- Body and handle of a hand-held rotary cheese grater. Datum: drum axis at mid-length; x along it, y toward the tail, z up.
- Drum: 43.3 mm journals at x = 36.7 to 38.8 and -34.4 to -38.8, thrust faces at x = ±38.8, teeth sweeping 41.3 mm diameter. It goes in from either end.
- Presser arm: turns on a pin at y 146, z 8.5 (3.4 mm, stepped to 2.6 mm in one cheek; 5 mm head). It is 11.7 mm wide there and 20.4 mm at the hopper, where its lower edge must stop at z 30.5. Its plate, 56.6 mm wide, spans y -15.8 to 25.3 and rises 27 mm. Opened, the arm passes through the tail.
- Cheese: 50 x 35 mm, to be seen from outside.
- Loads: 150 N squeeze; in a jam also 65 N up or down at x = -67.
- Food contact, hot washing.
- Tail within y 174.
- 100,000 a year.

The housing has to be clear, tough and safe with food, so it is injection moulded in copolyester. The mould parts in the middle plane, and each half carries a core for half the barrel. The bore therefore tapers from 43.8 mm at both mouths to 43.0 mm in the middle: 0.5 mm of play on the journals, and 0.8 mm beside the teeth. With equal mouths, the drum fits from either end.

The hopper's rear wall leans back to follow the plate's arc within about 2 mm, so little cheese slips behind it. A notch in that wall lets the arm through, and its floor is the stop.

The handle is a trough, open upward so that one slide forms it together with the hopper. A jam twists it with 65 N x 67 mm = 4.4 N m, and an open trough is soft in twist. So three crossed pairs of 2 mm ribs tie its 3.5 mm walls together. The tail is forked to let the arm swing through.

The model, in CadQuery:

```python
"""Housing."""

import math
import cadquery as cq

WALL, DRAFT, EDGE = 2.4, 2, 0.8
FAR = 80  # beyond the housing in x and z
BARREL_X, BARREL_R, BARREL_DRAFT, BORE_R, BORE_DRAFT = 38.5, 24, 1, 21.9, 0.6  # at both ends, so that the drum goes in from either
MOUTH = 0.3
PLAN_Z, HOPPER_X, HOPPER_FRONT = 14, 31.5, -17.5
SIDE_LEAN, FRONT_LEAN, FRONT_BOW, REAR_BOW, HOPPER_CORNER, HOPPER_BLEND = 2.5, 6, 1.5, 0.5, 3.5, 2
REAR_OUTSIDE = (20, -2), (29, 8), (42.2, FAR)  # the foot turns in to the barrel
REAR_INSIDE = (16.3, 0), (26, 9.7), (28.5, 29), (41.6, FAR)  # it follows the arc of the press plate
RIM = (-25, 39.5), (7, 50.5), (40, 56)
NOTCH_Z, NOTCH_X, NOTCH_FLARE, NOTCH_CORNER = 30.5, 12, ((15, 44), (18.5, 57)), 4
PIVOT_Y, PIVOT_Z = 146, 8.5
TAIL_R, TAIL_X, CHEEK_X, CHEEK_DRAFT = 8, 10, 6.3, 0.6
HANDLE_X, HANDLE_ROUND, WAIST_Y = 14.5, 10, 70
HANDLE_WALL, HANDLE_FLOOR, TROUGH_Y = 3.5, 4, 31.5
ROOT = (24, 5), (44, 11.5)  # the belly sweeps down to the barrel
BELLY = *ROOT, (64, 14.2), (84, 11.8), (105, 6.3), (124, 1), (137, -1.3), (PIVOT_Y, -0.6), (PIVOT_Y + 9, 2)
HANDLE_RIM = (45, NOTCH_Z), (80, 30.4), (105, 26.3), (125, 20.5), (PIVOT_Y, 14.5), (PIVOT_Y + 9, 11.5)
BRACES, BRACE_PITCH, BRACE_T, BRACE_GAP = 3, 24, 2, 1.5  # crossed ribs under the arm take the twist of the crank
EYE_D = 3.5
PIN_PLAY = 0.1
PIN_HEAD_D = 5
PIN_SUNK = 0.6
SHANK_D = 2.6
FORK_Y = 133
PIN_D = EYE_D - PIN_PLAY
ARM_EDGE = (40, NOTCH_Z), (70, 27), (100, 18), (125, 10.5)  # inside the handle
PLATE_REAR = 25.3


def tan(degrees):
    return math.tan(math.radians(degrees))


def side_view(half=FAR):
    """A workplane for a side view (y, z), to be extruded by twice the half width."""
    return cq.Workplane("YZ", origin=(-half, 0, 0))


def waisted(front, tail, tail_y, y):
    """Half the width of the handle, which narrows toward the hinge."""
    share = min(max(y - WAIST_Y, 0) / (tail_y - WAIST_Y), 1)
    return front - (front - tail) * math.sin(share * math.pi / 2) ** 2


def trough(spine, widths, rounding, wall=0, floor=0, stations=20):
    """A drafted U section lofted along a spine (y, z), round side down. wall, floor: the room inside it."""
    line = cq.Edge.makeSpline([cq.Vector(*p) for p in spine])
    sections = []
    for k in range(stations + 1):
        point, along = line.positionAt(k / stations), line.tangentAt(k / stations)
        y = point.x - along.y * floor
        half = waisted(*widths, y) - wall
        high = rounding * waisted(*widths, y) / widths[0] - floor
        z, foot = point.y + along.x * floor + high, half + FAR * tan(DRAFT)
        side = [(half, z), (half - 0.87 * abs(high) * tan(DRAFT), z - 0.87 * high), (0.45 * half, z - 1.165 * high)]
        sections.append(
            cq.Workplane("XZ", origin=(0, y, 0))
            .bezier(side + [(-x, h) for x, h in side[::-1]])
            .lineTo(-foot, z + FAR)
            .lineTo(foot, z + FAR)
            .close()
            .val()
        )
    return cq.Workplane(obj=cq.Solid.makeLoft(sections).clean())


def bowed_plan(half, front, rear, corner, z):
    """Plan of the hopper: straight sides, bowed ends."""
    outline = (
        cq.Workplane("XY", origin=(0, 0, z))
        .moveTo(-half, front)
        .threePointArc((0, front - FRONT_BOW), (half, front))
        .lineTo(half, rear)
        .threePointArc((0, rear + REAR_BOW), (-half, rear))
        .close()
        .val()
    )
    plan = cq.Face.makeFromWires(outline)
    return plan.fillet2D(corner, plan.Vertices()).outerWire()


def hopper(rear_wall, wall=0):
    """rear_wall: its (y, z) from the foot upward."""
    plans = []
    for rear, z in rear_wall:
        side, front = ((z - PLAN_Z) * tan(lean) - wall for lean in (SIDE_LEAN, FRONT_LEAN))
        plans.append(bowed_plan(HOPPER_X + side, HOPPER_FRONT - front, rear, HOPPER_CORNER - wall, z))
    return cq.Workplane(obj=cq.Solid.makeLoft(plans, True).clean())


def above_rim():
    return (
        side_view()
        .moveTo(*RIM[0])
        .threePointArc(*RIM[1:])
        .lineTo(FAR, 2 * FAR)
        .lineTo(-FAR, 2 * FAR)
        .close()
        .extrude(2 * FAR)
    )


def notch():
    """The way of the arm through the rear wall; its floor is the arm's stop."""
    (mid_x, mid_z), (top_x, top_z) = NOTCH_FLARE
    return (
        cq.Workplane("XZ", origin=(0, PLATE_REAR, 0))
        .moveTo(NOTCH_X, NOTCH_Z)
        .threePointArc((mid_x, mid_z), (top_x, top_z))
        .lineTo(top_x, FAR)
        .lineTo(-top_x, FAR)
        .lineTo(-top_x, top_z)
        .threePointArc((-mid_x, mid_z), (-NOTCH_X, NOTCH_Z))
        .close()
        .extrude(PLATE_REAR - RIM[-1][0])
    )


def bore():
    outline = [(x, BORE_R + (abs(x) - BARREL_X) * tan(BORE_DRAFT)) for x in (-FAR, 0, FAR)]
    return (
        cq.Workplane("XZ")
        .polyline([(-FAR, 0), *outline, (FAR, 0)])
        .close()
        .revolve(360, (0, 0, 0), (1, 0, 0))
    )


def handle_body(share=0):
    """share: how far in through its wall."""
    return trough(BELLY, (HANDLE_X, TAIL_X, PIVOT_Y), HANDLE_ROUND, share * HANDLE_WALL, share * HANDLE_FLOOR)


def handle_room():
    """The inside of the handle, and the fork between its cheeks. The end of the floor stops the opened arm."""
    side = (
        side_view()
        .polyline([(FORK_Y + 0.1, -5), (PIVOT_Y + 14, -5), (PIVOT_Y + 17, FAR), (FORK_Y - 1.5, FAR)])
        .close()
        .extrude(2 * FAR)
    )
    fork = (
        cq.Workplane("XZ", origin=(0, PIVOT_Y + FAR, 0))
        .polyline([(way * (CHEEK_X + (z - PIVOT_Z) * tan(CHEEK_DRAFT)), z) for way, z in ((-1, -FAR), (1, -FAR), (1, FAR), (-1, FAR))])
        .close()
        .extrude(2 * FAR)
        .intersect(side)
    )
    front, rear = TROUGH_Y, FORK_Y + 2
    span = (
        side_view()
        .polyline([(front + 0.4, -5), (rear - 1, -5), (rear + 1, FAR), (front - 0.6, FAR)])
        .close()
        .extrude(2 * FAR)
    )
    return handle_body(1).intersect(span).union(fork)


def braces():
    """Ribs that cross from wall to wall, and end just under the arm."""
    span = HANDLE_X - HANDLE_WALL
    slant = math.degrees(math.atan(BRACE_PITCH / 2 / span))
    side = (
        side_view(span + 2)
        .spline([(y, z - BRACE_GAP) for y, z in ((PLATE_REAR, NOTCH_Z), *ARM_EDGE)])
        .lineTo(ARM_EDGE[-1][0], 0)
        .lineTo(PLATE_REAR, 0)
        .close()
        .extrude(2 * (span + 2))
    )
    foot = (BRACE_T + 0.4) / 2
    top = foot - NOTCH_Z * tan(BORE_DRAFT)
    rib = (
        side_view(BRACE_PITCH)
        .polyline([(-foot, 0), (foot, 0), (top, NOTCH_Z), (-top, NOTCH_Z)])
        .close()
        .extrude(2 * BRACE_PITCH)
    )
    ribs = cq.Workplane()
    for k in range(BRACES):
        for way in (1, -1):
            ribs = ribs.union(rib.rotate((0, 0, 0), (0, 0, 1), way * slant).translate((0, TROUGH_Y + (k + 0.5) * BRACE_PITCH, 0)))
    return ribs.intersect(side)


def on_barrel(edge):
    """Whether an edge lies on the barrel, clear of its ends."""
    return all(math.hypot(p.y, p.z) < BARREL_R + 1 and abs(p.x) < BARREL_X - 1 for p in edge.positions([0, 0.5, 1]))


def make_handle():
    below_rim = (
        side_view()
        .spline(HANDLE_RIM, tangents=[(1, 0), (1, -0.4)])
        .lineTo(HANDLE_RIM[-1][0], -FAR)
        .lineTo(0, -FAR)
        .lineTo(0, NOTCH_Z)
        .close()
        .extrude(2 * FAR)
    )
    past_tail = (
        cq.Workplane("XZ", origin=(0, PIVOT_Y, PIVOT_Z))
        .moveTo(-HANDLE_X, TAIL_R - 2.5)
        .threePointArc((0, TAIL_R), (HANDLE_X, TAIL_R - 2.5))
        .lineTo(HANDLE_X, 3 * TAIL_R)
        .lineTo(-HANDLE_X, 3 * TAIL_R)
        .close()
        .revolve(180, (0, 0, 0), (-1, 0, 0))
    )
    return (
        handle_body()
        .intersect(below_rim)
        .cut(past_tail)
        .edges()
        .filter(lambda e: e.Length() > FAR and e.positionAt(0.5).z > NOTCH_Z - 7)
        .fillet(EDGE)
    )


def make_housing():
    housing = (
        cq.Workplane("XZ")
        .bezier([(-BARREL_X, BARREL_R), *[(0, BARREL_R + BARREL_X * tan(BARREL_DRAFT))] * 5, (BARREL_X, BARREL_R)])
        .lineTo(BARREL_X, 0)
        .lineTo(-BARREL_X, 0)
        .close()
        .revolve(360, (0, 0, 0), (1, 0, 0))
    )
    housing = housing.union(hopper(REAR_OUTSIDE)).edges().filter(on_barrel).fillet(HOPPER_BLEND)

    # the handle leaves the hopper through its rear wall
    root = cq.selectors.BoxSelector((-HANDLE_X - 1.5, 25, 4), (HANDLE_X + 1.5, 35, NOTCH_Z + 1.5), boundingbox=True)
    housing = housing.union(make_handle()).edges(root).fillet(HOPPER_BLEND)

    housing = housing.cut(above_rim().add(hopper(REAR_INSIDE, WALL)).add(bore()).add(notch()))

    # ears of the notch
    housing = (
        housing.edges()
        .filter(
            lambda e: e.Length() < 2 * WALL
            and e.Center().z > NOTCH_FLARE[0][1]
            and e.Center().y > PLATE_REAR
            and abs(e.Center().x) < HOPPER_X - 5
        )
        .fillet(NOTCH_CORNER)
    )
    # rim of the walls
    housing = (
        housing.faces()
        .filter(lambda f: f.BoundingBox().zmin < NOTCH_Z - 1)
        .edges()
        .filter(lambda e: e.BoundingBox().zmin > NOTCH_Z - 1 and e.Center().z > NOTCH_Z + 3)
        .fillet(EDGE)
    )

    housing = housing.cut(handle_room().cut(braces()))

    # ends of the barrel
    housing = housing.faces("<X or >X").edges(cq.selectors.RadiusNthSelector(-1)).fillet(EDGE / 2)
    housing = housing.faces("<X or >X").edges(cq.selectors.RadiusNthSelector(0)).chamfer(MOUTH)

    for way, d in ((1, PIN_D), (-1, SHANK_D)):
        pin = cq.Workplane("YZ", origin=(0, PIVOT_Y, PIVOT_Z)).circle(d / 2).extrude(way * TAIL_X)
        head = (
            cq.Workplane("YZ", origin=(way * (TAIL_X - PIN_SUNK), PIVOT_Y, PIVOT_Z))
            .circle(PIN_HEAD_D / 2 + 0.2)
            .extrude(way * TAIL_X)
        )
        housing = housing.cut(pin).cut(head)
    return housing


result = make_housing()
```
